Steering a 15 g flapping bird is the job of a small rudder under its tail, moved by a magnet in a coil. Distances are aft of the hinge line and below the keel tube's underside.

- Swings 25 degrees each way, clear of the keel. A block on the keel starts 28.1 aft and hangs 0.7 down.
- Driven by an arm centred 7.6 down: a tongue 2.8 mm high and 0.9 mm thick runs back to 8.5 aft, then a 6 x 6 mm tab is glued to the left face. Fixed stops beside the tongue reach 6.7 aft. The arm's yoke and pivot take up the room to 2.6 aft, between 0.2 and 15 down.
- Centred by a film strip, 13 x 2.4 mm, across the hinge line at 17.2 down, glued to the left face. The fixed fin ahead of it ends 1.5 mm before the hinge line.
- The drive leaves 0.05 mN m for the air.
- Lowest possible inertia.
- 50,000 a year.

With 0.05 mN m to spare, the rudder must be small and nearly weightless. Foam sheet, 1.5 mm thick and die-cut, does that.

It reaches 27 mm behind the hinge line, just short of the block on the keel, and is 18.3 mm high. I estimate the air's moment at full throw as 0.025 mN m, half of what the drive leaves. Its top edge runs 0.7 mm below the keel.

The front edge has a notch 3 mm high that runs back to 8.5 mm. The arm's thin tongue fills it, so the fixed stops meet the tongue and not soft foam.

Beside the drive the front edge stands 2.6 mm behind the hinge line. Near the bottom it steps forward to 1.5 mm, which gives the film strip 5 mm to stick to and leaves 3 mm of film free to bend. The lower rear corner is rounded to 8 mm.

The part in OpenSCAD (millimetres):

```openscad
// Rudder. X points aft from the hinge line and Y up; Y = 0 lies 0.5 mm above the keel's underside. Z = 0 is the right face.

$fn = 96;

SEAT_PLAY = 0.1;  // above and below the arm's tongue in the notch
SHEET = 1.5;
HINGE_GAP = 3;
RUDDER_CHORD = 27;
RUDDER_TOP = -1.2;
RUDDER_DEPTH = 19.5;
COIL_Z = -8.1;
HINGE_FILM = [13, 2.4];  // the strip centres the rudder; it takes 0.015 mN m at full throw, and the air 0.025
FILM_Z = -17.7;
POST_BACK = 2.6;
RUDDER_NOTCH = 8.5;
MAGNET_ARM_W = 2.8;
HEEL_Z = FILM_Z + HINGE_FILM[1] / 2 + 0.5;
TONGUE_HALF = MAGNET_ARM_W / 2 + SEAT_PLAY;

// [x, y, corner radius]
RUDDER = [
    [POST_BACK, RUDDER_TOP, 0.5],
    [POST_BACK, COIL_Z + TONGUE_HALF, 0.5],
    [RUDDER_NOTCH, COIL_Z + TONGUE_HALF, 0.5],
    [RUDDER_NOTCH, COIL_Z - TONGUE_HALF, 0.5],
    [POST_BACK, COIL_Z - TONGUE_HALF, 0.5],
    [POST_BACK, HEEL_Z, 0.5],
    [HINGE_GAP / 2, HEEL_Z, 0.5],
    [HINGE_GAP / 2, -RUDDER_DEPTH, 0.5],
    [RUDDER_CHORD - 2, -RUDDER_DEPTH, 8],
    [RUDDER_CHORD, RUDDER_TOP, 2]
];

function xy(corner) = [corner[0], corner[1]];
function unit(v) = v / norm(v);
function turned(v, a) = [v[0] * cos(a) - v[1] * sin(a), v[0] * sin(a) + v[1] * cos(a)];

// Arc of radius r that rounds corner p between its neighbours
function corner_arc(before, p, after, r) =
    let (
        u = unit(before - p),
        v = unit(after - p),
        half = acos(u * v) / 2,
        centre = p + unit(u + v) * r / sin(half),
        start = p + u * r / tan(half) - centre,
        sweep = sign(cross(v, u)) * (180 - 2 * half),
        steps = ceil($fn * abs(sweep) / 360)
    )
    [for (i = [0 : steps]) centre + turned(start, sweep * i / steps)];

module rounded_polygon(outline) {
    n = len(outline);
    polygon([
        for (i = [0 : n - 1])
            each corner_arc(
                xy(outline[(i + n - 1) % n]),
                xy(outline[i]),
                xy(outline[(i + 1) % n]),
                outline[i][2]
            )
    ]);
}

linear_extrude(height = SHEET)
    rounded_polygon(RUDDER);
```
